Stacked and bonded, these sheets make the 25.4 mm long core that carries a servo motor's magnets.

What it must fit:
- A shaft seat of 20.05 mm, for a press fit. Its keyway is 4.98 mm wide with the floor 8.5 mm from the axis, and must line up with the middle of one magnet.
- Eight flat-backed magnets, 11 mm wide and 3.5 mm thick at the middle, glued on and then bound with a 0.3 mm band. The finished rotor measures 37 mm across.
- Each magnet must sit at its correct angle before the glue sets.

Peak torque is 3.61 N m at up to 5,000 rpm. The rotor should have little inertia. 71 sheets go into each motor, 710,000 a year.

Counting inward from the 18.5 mm rotor radius, the band takes 0.3 mm and the magnet 3.5 mm, so the eight flats lie 14.7 mm from the axis. Flats suit the magnets' backs and give an even glue film.

At each corner a nib stands 0.6 mm above the flats. Neighbouring nibs are 11.2 mm apart, so a magnet drops in with 0.1 mm at each side and needs no jig for its angle.

The 20 mm bore grips the shaft by 0.05 mm. A tab 4.92 mm wide reaches in to 8.7 mm from the axis, which leaves 0.2 mm above the keyway's floor. It is centred on a flat, so the key position fixes where a magnet points, and it backs up the press fit: 3.61 N m is about 400 N there.

The sheet is M270-35A, 0.35 mm thick and coated, punched in a progressive die. Its outline is symmetrical about the tab, so a sheet turned over still fits.

The part in OpenSCAD (millimetres):

```openscad
// Rotor lamination.

$fn = 96;

SHEET_T = 0.35;
SLOT_R = 0.3;
POLES = 8;
CORE_FLAT = 14.7;
CORE_BORE = 20;
MAGNET_W = 11;
NIB_H = 0.6;
TAB_W = 4.92;
TAB_R = 8.7;

function polar(r, angle) = [r * cos(angle), r * sin(angle)];

// A point mirrored in the ray at that angle.
function mirrored(point, angle) =
    let (d = polar(1, 2 * angle))
    [d.x * point.x + d.y * point.y, d.y * point.x - d.x * point.y];

// A point turned about the origin.
function turned(point, angle) =
    let (d = polar(1, angle))
    [d.x * point.x - d.y * point.y, d.y * point.x + d.x * point.y];

// Eight flats for the magnets, with a nib at each corner that locates them.
function rotor_points() =
    let (
        nib = [[CORE_FLAT, MAGNET_W / 2 + 0.1], [CORE_FLAT + NIB_H, MAGNET_W / 2 + 0.1]],
        pole = concat(nib, [for (i = [1, 0]) mirrored(nib[i], 180 / POLES)])
    )
    [for (k = [0 : POLES - 1], p = pole) turned(p, k * 360 / POLES)];

module core_bore_outline() {
    difference() {
        circle(d = CORE_BORE);
        translate([TAB_R, -TAB_W / 2])
            offset(r = SLOT_R) offset(delta = -SLOT_R)
                square([CORE_BORE, TAB_W]);
    }
}

linear_extrude(height = SHEET_T)
    difference() {
        polygon(rotor_points());
        core_bore_outline();
    }
```
